- First gear of a small robot's drive, on the shaft of a brushed motor.
- It meshes with an acetal gear: module 0.8, 54 teeth, 20 degrees, profile shift −0.3, 6 mm wide. The centres are 27.6 mm apart. The ratio wanted is 3.6:1.
- Datum: the motor's mounting face. The acetal gear lies from 10 to 16 mm. The motor's 13 mm boss ends at 4 mm.
- The shaft is 3.175 mm thick and ends at 16 mm. A flat, 1.3 mm from its axis, starts at 4.5 mm.
- Torque: 0.105 N m at a full-current start; up to 16,000 rpm, both ways.
- It must come off with a hexagon key.
- 60 a year.

54 over 3.6 gives 15 teeth. At 20 degrees that few would be undercut, so the profile is shifted by +0.3. This also cancels the mating gear's −0.3 and keeps the centres at 27.6 mm. The tip diameter comes to 14.1 mm.

The load is small: 0.105 N m at a 6 mm pitch radius is 17.5 N on the teeth. Strength does not decide the material. The acetal partner wants a smooth metal that does not rust, and 303 stainless is easy to cut, so the teeth stay unhardened.

The teeth are 6 mm wide, like the mating gear. A hub 10 mm across and 5 mm long fills the space between them and the motor's boss, but for 1 mm of clearance. An M3 set screw goes through its 3.4 mm wall onto the shaft's flat, clear of the teeth. I turn the blank, ream the bore to the shaft's size, hob the teeth from the open end and tap the hub.

The part in build123d (millimetres):

```python
"""Motor pinion. z = 0 is the hub's end, 5 mm from the motor's mounting face; z points away from the motor."""

import math
from build123d import *

LEAD_IN = 0.4
PITCH = {2: 0.4, 3: 0.5, 4: 0.7, 5: 0.8, 12: 1}
SOCKET_OUT = 9
CAP_D = 12
BUSH_FLANGE_T = 1
BUSH_THREAD = 9
BUSH_END = SOCKET_OUT + BUSH_FLANGE_T
RING_FACE = 7.5
RING_SCREW_R = 10.3
CUP_MOUTH = RING_FACE
STUD_RISE = 6
STUD_D = 4
STUD_L = 9
CRANK_X = 26
CRANK_Y = 60
CRANK_Z = 91
CRANK_T = 6
CRANK_ARM = 24
TOE_IN = Vector(CRANK_X, CRANK_Y - CRANK_ARM, CRANK_Z + CRANK_T + STUD_RISE)
SERVO_ARM = 10
SERVO_ARM_T = 4
TAIL_TOP, TAIL_BOLTS, BRIDGE_T, TOE_BAR_T = 83, [(-6, 45), (6, 45)], 4, 7
TOE_BAR_H = TOE_IN.Z - STUD_RISE - TAIL_TOP
SERVO = dict(long=40.4, wide=20, up=10, down=26.7, ears=54.5, off=10.1, hole=4.4, holes=[(x, y) for x in (-34.85, 14.65) for y in (-5, 5)])
MINI = dict(long=32, wide=17, up=7, down=24, ears=46, off=8, hole=3.2, holes=[(-27.5, 0), (11.5, 0)])
TUB_TOP = 122
MODULE, SHIFT, FACE, BACKLASH = 0.8, 0.3, 6, 0.08
MOTOR_TEETH = 15
MOTOR_SHAFT = 3.175
MOTOR_HUB = 5
DECK_Z = 168.5
DECK_T = 9
FACING_T = 1.5
DECK_TOP = DECK_Z + DECK_T + FACING_T
MAST_PIVOT = Vector(0, -75, 224)
FORK_GAP = 19
SHEET = 3
CHEEK_X = 39.5
POT_SCREW = 13.5
POST_FRONT = -150
FOOT_H = 14
TOE_H = 7
FOOT_BOLTS = (-168, -129)


def slant(angle):
    """The direction in the yz plane that rises from +y by this angle."""
    return Vector(0, math.cos(math.radians(angle)), math.sin(math.radians(angle)))


HEAD_Z = 289.5
BRACKET_T = 3
BRACKET_X = 35
TILT = Vector(BRACKET_X, 187.5, 318.5)
X, Y, Z = Vector(1, 0, 0), Vector(0, 1, 0), Vector(0, 0, 1)
ORIGIN = Vector(0, 0, 0)
SIDES = (1, -1)
TAPS = {
    "Cap bush": [(Z * BUSH_END, -Z, CAP_D, BUSH_THREAD)],
    "Servo arm": [(X * SERVO_ARM, Z, 3, SERVO_ARM_T + 1)],
    "Steering bridge": [(Vector(x, y, 0), Z, 4, BRIDGE_T + 1.5) for x, y in TAIL_BOLTS],
    "Toe bar": [*[(Vector(x, y - TOE_IN.Y, 0), Z, 4, TOE_BAR_T + 1.5) for x, y in TAIL_BOLTS], *[(Vector(s * CRANK_X, 0, TOE_BAR_H), -Z, STUD_D, STUD_L + 1) for s in SIDES]],
    "Diff cup": [(Vector(RING_SCREW_R, 0, -CUP_MOUTH).rotate(Axis.Z, a), Z, 2, 6) for a in (45, 135, 225, 315)],
    "Motor pinion": [(Vector(0, -5, MOTOR_HUB / 2), Y, 3, 5)],
    "Crank post": [(ORIGIN, -Z, 3, 7)],
    "Mast foot": [(Vector(0, y - POST_FRONT, 0), Z, 4, high + 1.5) for y, high in zip(FOOT_BOLTS, (TOE_H, FOOT_H))],
    "Nut plate": [(Y * b, Z, 3, SHEET + 1.5) for _, b in SERVO["holes"][:2]],
    "Left cheek": [(Vector(0, 0, MAST_PIVOT.Z - DECK_TOP) + slant(45) * s * POT_SCREW, X, 2, SHEET + 1) for s in SIDES],
    "Head bracket": [(Vector(BRACKET_X, -a - MINI["off"], TILT.Z - HEAD_Z), X, 3, BRACKET_T + 1) for a, b in MINI["holes"]],
}
SPACERS = {"Deck post": DECK_Z - TUB_TOP, "Rest bar": 2 * CHEEK_X, "Stop bar": FORK_GAP}
TAPS |= {name: [(ORIGIN, Z, 4, 9), (Z * length, -Z, 4, 9)] if length > 25 else [(ORIGIN, Z, 4, length + 1.5)] for name, length in SPACERS.items()}


def at(origin, z=Z, x=None):
    """The place whose z and x axes point these ways."""
    return Plane(origin=Vector(origin), x_dir=x, z_dir=z).location


def rod(start, end, d, mode=Mode.ADD):
    start, end = Vector(start), Vector(end)
    with Locations(at((start + end) / 2, end - start)):
        Cylinder(d / 2, (end - start).length, mode=mode)


def bore(start, end, d):
    rod(start, end, d, Mode.SUBTRACT)


def seat(mouth, way, d, depth):
    """A bore with a lead-in at its mouth."""
    bore(mouth, Vector(mouth) + way * depth, d)
    with Locations(at(Vector(mouth) + way * LEAD_IN / 2, way)):
        Cone(d / 2 + LEAD_IN, d / 2, LEAD_IN, mode=Mode.SUBTRACT)


def tapped(name):
    for mouth, way, d, depth in TAPS[name]:
        bore(mouth, mouth + way * (depth + 2 * PITCH[d]), d - PITCH[d])
        bore(mouth, mouth + way * depth, d)


def outline(points, r=0):
    with BuildSketch() as sketch:
        with BuildLine():
            Polyline(*points, close=True)
        make_face()
        if r:
            fillet(sketch.vertices(), r)
    return sketch.sketch


def slab(sketch, plane, start, end, mode=Mode.ADD):
    """The sketch on the plane, extruded between two distances along its normal."""
    extrude(plane.offset(start) * sketch, amount=end - start, dir=plane.z_dir, mode=mode)


def turned(points, mode=Mode.ADD, plane=Plane.XY):
    """A body of revolution through (radius, height) points."""
    revolve(plane * (Plane.XZ * outline(points)), Axis(plane.origin, plane.z_dir), mode=mode)


def tooth_gap(module, teeth, shift, backlash=BACKLASH):
    """The gap between two involute teeth of 20 degrees, on the x axis."""
    pitch_r, pressure = module * teeth / 2, math.radians(20)
    base, root, top = pitch_r * math.cos(pressure), pitch_r + module * (shift - 1.25), pitch_r + module * (shift + 1.05)
    half = (math.pi / 2 - 2 * shift * math.tan(pressure) + backlash / module) / teeth - (math.tan(pressure) - pressure)

    def flank(r, side):
        roll = math.acos(min(base / r, 1))
        angle = half + math.tan(roll) - roll
        return r * math.cos(angle), side * r * math.sin(angle)

    low = base if base > root + 0.05 else root
    with BuildSketch() as gap:
        with BuildLine():
            for side in SIDES:
                Spline(*[flank(low + (top - low) * k / 4, side) for k in range(5)])
                if low > root:
                    Line(flank(root, side), flank(low, side))
            Line(flank(root, 1), flank(root, -1))
            Polyline(flank(top, 1), (top + module / 2, 0), flank(top, -1))
        make_face()
    return gap.sketch


def tip_r(module, teeth, shift):
    return module * (teeth / 2 + 1 + shift)


def spur_teeth(module, teeth, shift, start, end):
    gap = tooth_gap(module, teeth, shift)
    with BuildSketch() as gaps:
        with PolarLocations(0, teeth):
            add(gap)
    slab(gaps.sketch, Plane.XY, start, end, Mode.SUBTRACT)


def closed(profile):
    """An outer profile, closed on the axis."""
    return [(0, profile[0][1]), *profile, (0, profile[-1][1])]


MOTOR_PINION = [(5, 0), (5, MOTOR_HUB), (tip_r(MODULE, MOTOR_TEETH, SHIFT), MOTOR_HUB), (tip_r(MODULE, MOTOR_TEETH, SHIFT), MOTOR_HUB + FACE)]

with BuildPart() as pinion:
    turned(closed(MOTOR_PINION))
    spur_teeth(MODULE, MOTOR_TEETH, SHIFT, MOTOR_HUB, MOTOR_HUB + FACE)
    seat(ORIGIN, Z, MOTOR_SHAFT, MOTOR_HUB + FACE)
    tapped("Motor pinion")

result = pinion.part
```
